A rover's battery, 2.6 kg and 130 x 180 x 76 mm high, stands on a flat tray between posts that keep it from sliding. It still has to be held down: jolts of about three times gravity lift it with 80 N. The tray has two M4 threads on the line across the battery's middle, 81 mm to either side, parallel to its 130 mm side. On top, a power plug begins 19 mm from that line. The battery's plastic case must not be scratched or dented, and one student with a hex key should be able to change it. One piece is needed a year.

Two threads on one line suggest a band over the top. It is cut from 1.5 mm 5052, which folds well at an inside radius of 1.5, and bent into a hat with a foot on each side.

Inside, it is 134 mm wide and 78 high, so there are 2 mm between metal and battery all round. On top, a 3 mm foam strip squeezed to those 2 mm presses the battery down without marking it and takes up its tolerance.

The band is 30 mm wide. Its edge lies 15 mm from the middle line, 4 mm short of the plug.

Half the jolt, 40 N, pulls on each leg 13 mm from the screw. At the screw's 4.5 mm hole that bends the foot to 40 x 13 / ((30 - 4.5) x 1.5² / 6) = 54 MPa. The top bends more: with the 80 N spread over 120 mm of foam, and no help from the stiffness of the legs, its middle sees 40 x (67 - 30) / (30 x 1.5² / 6) = 132 MPa. Both are below the sheet's yield of about 190. Two screws free the battery.

The part in build123d (millimetres):

```python
"""Battery strap. A hat of sheet; its feet stand on z = 0."""

from collections import namedtuple
from build123d import *

PITCH = {3: 0.5, 4: 0.7, 5: 0.8, 6: 1.0, 8: 1.25}
CLEAR = {3: 3.4, 4: 4.5, 5: 5.5, 6: 6.6, 8: 9}
BATTERY = (130, 180, 76)
BAND_WIDE, BAND_T, BAND_FOOT, BAND_GAP = 30, 1.5, 22, 2
BAND_HALF, BAND_HIGH = BATTERY[0] / 2 + BAND_GAP, BATTERY[2] + BAND_GAP
BAND_SCREW = BAND_HALF + 14
LOW = (Align.CENTER, Align.CENTER, Align.MIN)
X, Y, Z = Vector(1, 0, 0), Vector(0, 1, 0), Vector(0, 0, 1)
Drilling = namedtuple("Drilling", "at way d depth kind through head pitch")


def holes(mouths, way, d, depth, kind="plain", through=True, head=None, pitch=None):
    return [Drilling(Vector(at), Vector(way), d, depth, kind, through, head, pitch or (PITCH[d] if kind == "tapped" else 0)) for at in mouths]


def pilot_drill(hole):
    """Diameter and full depth of the drill that opens a hole."""
    if hole.kind == "tapped":
        return round(hole.d - hole.pitch + 0.01, 1), hole.depth + 2 * hole.pitch
    if hole.kind == "reamed":
        return round(hole.d - 0.2, 1), hole.depth + 1
    return hole.d, hole.depth


def corners(profile):
    """A profile as (radius, z) points, with its chamfers cut."""
    points = [Vector(row[0] / 2, row[1]) for row in profile]
    out = []
    for k, row in enumerate(profile):
        beside = (points[k - 1], points[(k + 1) % len(points)])
        out += [points[k] + (p - points[k]).normalized() * row[2] for p in beside] if len(row) > 2 else [points[k]]
    return [(p.X, p.Y) for p in out]


def anticlockwise(points):
    turning = sum(a[0] * b[1] - b[0] * a[1] for a, b in zip(points, [*points[1:], points[0]]))
    return list(points) if turning > 0 else list(points)[::-1]


def half_section(profile):
    with BuildSketch(Plane.XZ) as section:
        Polygon(*anticlockwise(corners(profile)), align=None)
    return section.sketch


def drill(some):
    """Cuts holes in the piece that is being built."""
    for hole in some:
        core, deep = pilot_drill(hole)
        rows = [(0, 0), (hole.d, 0)]
        if hole.head:
            wide, low = hole.head
            rows = [(0, 0), (wide, 0), (wide, low), (hole.d, low)] if low else [(0, 0), (wide, 0), (hole.d, (wide - hole.d) / 2)]
        rows.append((hole.d, hole.depth))
        if hole.through or hole.kind == "flat":
            rows.append((0, hole.depth))
        else:
            rows += [(core, hole.depth), (core, deep)] * (deep > hole.depth) + [(0, deep + 0.3 * core)]
        revolve(Plane(hole.at, z_dir=hole.way).location * half_section(rows), Axis(hole.at, hole.way), mode=Mode.SUBTRACT)


def bend_section(at, along, out, up, radius, thickness):
    """The section of a square bend about the line through at: the quarter between the ways out and up."""
    with BuildSketch(Plane(at, x_dir=out, z_dir=along)) as section:
        Circle(radius + thickness)
        Circle(radius, mode=Mode.SUBTRACT)
        side = Align.MIN if Vector(along).cross(Vector(out)).dot(Vector(up)) > 0 else Align.MAX
        Rectangle(2 * (radius + thickness), 2 * (radius + thickness), align=(Align.MIN, side), mode=Mode.INTERSECT)
    return section.sketch


t, high = BAND_T, BAND_HIGH
with BuildPart() as strap:
    with Locations((0, 0, high)):
        Box(2 * (BAND_HALF - t), BAND_WIDE, t, align=LOW)
    for s in (-1, 1):
        extrude(bend_section((s * (BAND_HALF - t), -BAND_WIDE / 2, high - t), Y, X * s, Z, t, t), BAND_WIDE, dir=Y)
        with Locations((s * (BAND_HALF + t / 2), 0, 2 * t)):
            Box(t, BAND_WIDE, high - 3 * t, align=LOW)
        extrude(bend_section((s * (BAND_HALF + 2 * t), -BAND_WIDE / 2, 2 * t), Y, X * -s, -Z, t, t), BAND_WIDE, dir=Y)
        with Locations((s * (BAND_HALF + t + BAND_FOOT / 2), 0, 0)):
            Box(BAND_FOOT - 2 * t, BAND_WIDE, t, align=LOW)
    drill(holes([(s * BAND_SCREW, 0, t) for s in (-1, 1)], -Z, CLEAR[4], t))

result = strap.part
```
